Three actuator wires end in this block, which gives way when they pull too hard. Datum: the middle wire, at the plane where two springs bear; the wires pull toward -x.

Wires lie at y = -14, 0 and 14. Each is held in a brass clamp 12 long, 5 wide and 8 high, with the wire 1.55 above its underside and screws from above, 2.3 and 9.7 from its front end. The clamps are live and must be kept apart.

The springs, at y = ±28.75, are 11.5 inside and 76 long at rest, 48 when the block has moved its full 28. They then push with 86 N each and must not buckle, even with the case open. The case is 73 wide and 15.5 high inside, with posts behind the springs at x = 7. Floor rails, 1.5 wide and 5 high, run at y = ±20.25, and the bay between them is 39 wide.

A 4 x 2 magnet faces backward at y = -7, 4.75 below the wires. A 2.4 lead passes along the floor at y = 12. All in mm; ten a year.

PA12 keeps the three live clamps apart, and powder printing forms their pockets and the hollow spigots in one piece.

The middle is 14 mm long and 38 mm wide. The clamps slide in from behind, and the wires draw them against a 2 mm nose, so no fastener carries the pull. Holes of 2.5 mm above give access to the clamp screws.

Ears 7 mm long reach out to the springs. At the rail slot 9.75 mm of height is left. There 86 N x 9.75 mm = 838 N mm, over a section modulus of 9.75 x 7² / 6 = 80 mm³, gives 10.5 MPa.

Long, thin springs buckle, so each runs on a spigot of 10.5 mm, with 0.5 mm of play all round. At 46 mm it ends 2 mm short of the wall when the spring is shortest. A 7.5 mm bore lets the powder out and leaves a 1.5 mm wall.

The block is 15 mm high and its ears span 72 mm, so it slides freely. The magnet sits in a rear pocket, and a groove below clears the lead.

CAD program (FreeCAD, mm):

```python
"""Tail block. The springs bear on x = 0, and the middle wire lies along x. The inserts slide in from behind, and the wires draw them against the nose."""

import FreeCAD as App
import Part
from FreeCAD import Vector

WIRE_D = 0.51
PITCH = 10
LANES = (-PITCH, 0, PITCH)  # outer, middle and inner wire
LINER_HOLE = 2.4
LEAD_IN = 0.4
PLAY, GLUE_GAP = 0.25, 0.2  # a side, between a printed pocket and what lies or is bonded in it
INSERT_L, INSERT_W, INSERT_H, INSERT_BORE, INSERT_BORE_Z = 12, 5, 8, 2.4, 2.5  # the wire can't slip past a screw in this bore
INSERT_SCREWS = (2.3, 9.7)
INSERT_DROP = INSERT_BORE_Z - INSERT_BORE / 2 + WIRE_D / 2  # the wire lies on the floor of the bore
CLAMP_SCREW_HOLE = 2.5
WALL = 1.5
TENSIONER_LANES = 1.4
SPRING_D = 14.5
SPRING_FITTED = 76
TAIL_TRAVEL, TAIL_BAY, TAIL_ROOM = 28, 39, SPRING_D + 4 * PLAY  # bay: the width between the springs' rails; room: the height inside, and a spring's channel
TAIL_W = TAIL_BAY + 2 * TAIL_ROOM + 4 * WALL
TAIL_FRONT, TAIL_RAIL, TAIL_WIRE, SPRING_Y = 3, 5, WALL + TAIL_ROOM / 2, (TAIL_BAY + TAIL_ROOM) / 2 + WALL  # front: the wall that the springs stand on
BLOCK_AT, BLOCK_EAR, BLOCK_NOSE, BLOCK_L = TAIL_FRONT + SPRING_FITTED, 7, 4, 14  # the ears' front, their length, and the middle's length ahead of them and in all
SPIGOT_D, SPIGOT_L, SPIGOT_TIP = 10.5, SPRING_FITTED - TAIL_TRAVEL - 2, 3  # a hollow spigot on each ear keeps its spring from buckling, also with the lid off
GUARD_LEAD = 2.4
MAGNET, REED, REED_GAP = (4, 2), (4, 18), 2  # the reed switch opens 5 further off, at 125 N
REED_OFFSET = 4  # along the switch, from its contacts to the magnet, whose pole faces one blade
BETWEEN_WIRES = PITCH * TENSIONER_LANES / 2
MAGNET_Y = -BETWEEN_WIRES
REED_AT = (BLOCK_AT - BLOCK_NOSE + BLOCK_L + REED_GAP + REED[0] / 2, MAGNET_Y + REED_OFFSET, WALL + REED[0] / 2 + 1)
GUARD_WAY = (BETWEEN_WIRES + PITCH / 2, WALL + GUARD_LEAD / 2 + PLAY)

X = Vector(1, 0, 0)


def box(length, width, height, x, y, z):
    """A box from x onward and from z up, centred on y."""
    return Part.makeBox(length, width, height, Vector(x, y - width / 2, z))


ys, high, rear = [y * TENSIONER_LANES for y in LANES], TAIL_ROOM - 2 * PLAY, BLOCK_L - BLOCK_NOSE

ears = box(BLOCK_EAR, TAIL_W - 2 * WALL - 4 * PLAY, high, 0, 0, -high / 2)
solids = [box(BLOCK_L, TAIL_BAY - 4 * PLAY, high, -BLOCK_NOSE, 0, -high / 2)]
cuts = []
for side in (-1, 1):
    y = side * SPRING_Y
    solids.append(Part.makeCylinder(SPIGOT_D / 2, SPIGOT_L - SPIGOT_TIP, Vector(SPIGOT_TIP - SPIGOT_L, y, 0), X))
    solids.append(Part.makeCone(SPIGOT_D / 2 - LEAD_IN, SPIGOT_D / 2, SPIGOT_TIP, Vector(-SPIGOT_L, y, 0), X))
    # the bore goes on through the ear
    cuts.append(Part.makeCylinder(SPIGOT_D / 2 - WALL, SPIGOT_L + BLOCK_EAR + 2, Vector(-SPIGOT_L - 1, y, 0), X))
    cuts.append(box(BLOCK_EAR, WALL + 4 * PLAY, TAIL_RAIL + 2 * PLAY, 0, side * (TAIL_BAY + WALL) / 2, -TAIL_ROOM / 2))
block = ears.multiFuse(solids).removeSplitter()

front, half = rear - INSERT_L, INSERT_W / 2 + PLAY
for y in ys:
    # insert pocket, with a lead-in on the sides of its mouth
    outline = [
        (front, -half),
        (rear - LEAD_IN, -half),
        (rear, -half - LEAD_IN),
        (rear, half + LEAD_IN),
        (rear - LEAD_IN, half),
        (front, half),
    ]
    points = [Vector(px, y + py, -INSERT_DROP) for px, py in outline]
    pocket = Part.Face(Part.makePolygon(points + points[:1]))
    cuts.append(pocket.extrude(Vector(0, 0, INSERT_H + PLAY)))
    for x in INSERT_SCREWS:
        cuts.append(Part.makeCylinder(CLAMP_SCREW_HOLE / 2, high / 2, Vector(front + x, y, 0)))
    # liner hole, countersunk at the nose
    nose = Vector(-BLOCK_NOSE, y, 0)
    cuts.append(Part.makeCylinder(LINER_HOLE / 2, BLOCK_L - INSERT_L, nose, X))
    cuts.append(Part.makeCone(LINER_HOLE / 2 + LEAD_IN, LINER_HOLE / 2, LEAD_IN, nose, X))

cuts.append(Part.makeCylinder(MAGNET[0] / 2 + GLUE_GAP, MAGNET[1], Vector(rear - MAGNET[1], MAGNET_Y, REED_AT[2] - TAIL_WIRE), X))
cuts.append(box(BLOCK_L, 2 * GUARD_LEAD, GUARD_LEAD + 1, -BLOCK_NOSE, GUARD_WAY[0], -TAIL_ROOM / 2))

for tool in cuts:
    block = block.cut(tool)

result = block.removeSplitter()
Part.show(result)
```
